A painting robot's elbow turns through 168° at up to 125°/s, and a rubber X-ring keeps 0.1 bar of clean air in the joint. This part gives the X-ring a surface to run on. It sits on an aluminium neck 250 mm in diameter and 13 mm long, measured from the neck's shoulder. The X-ring has a 3.53 mm cord and is centred 8 mm from that shoulder, in a groove with a floor of 259.57 mm diameter; it wants 7 % squeeze. The fixed ring around it has a bore of 253.6 mm. Paint dust and solvent reach the joint, at 5 to 40 °C. 400 are needed a year.

The neck is aluminium, which a rubbing seal and paint dust would score, so the running surface is a separate sleeve of stainless 420. It is turned from tube, hardened, and ground inside and out.

The outside follows from the seal. Seven per cent off a 3.53 mm cord leaves 3.28 mm under the groove's floor, which gives 253 mm and 0.3 mm of clearance to the fixed ring. The bore is 249.91 mm, a press of 0.09 mm on the neck. Aluminium shrinks more than this steel: cooling from 20 to 5 °C costs about 0.04 mm, so the sleeve still grips. The neck is much the stiffer of the two, so the press stretches the sleeve's outside by about 0.08 mm. Ground at 253 mm, it would end at 253.08 mm on the neck, which would squeeze the X-ring by 8 % instead of 7 % and leave 0.26 mm of clearance. The outside is therefore drawn and ground at 252.92 mm before pressing, to come out at 253 mm.

That leaves a wall of about 1.5 mm, which the neck supports all round. The width is 12 mm, so the sleeve stops 1 mm short of the neck's end and the seal runs well inside both edges. Small chamfers ease it onto the neck.

The part in CadQuery (millimetres):

```python
"""Elbow seal track."""

import cadquery as cq

LEAD_IN = 0.5
NECK_D = 250
ELBOW_TRACK = (NECK_D, 253, 12)
TRACK_PRESS = 0.09
TRACK_STRETCH = 0.08  # the press widens the outside by this much, so the free sleeve is ground smaller


def seal_track(size):
    bore, outer, width = size
    return plain_ring(bore - TRACK_PRESS, outer - TRACK_STRETCH, width)


def plain_ring(bore, outer, width):
    return (
        cq.Workplane("XY")
        .circle(outer / 2)
        .circle(bore / 2)
        .extrude(width)
        .faces("|Z")
        .edges()
        .chamfer(LEAD_IN)
    )


result = seal_track(ELBOW_TRACK)
```
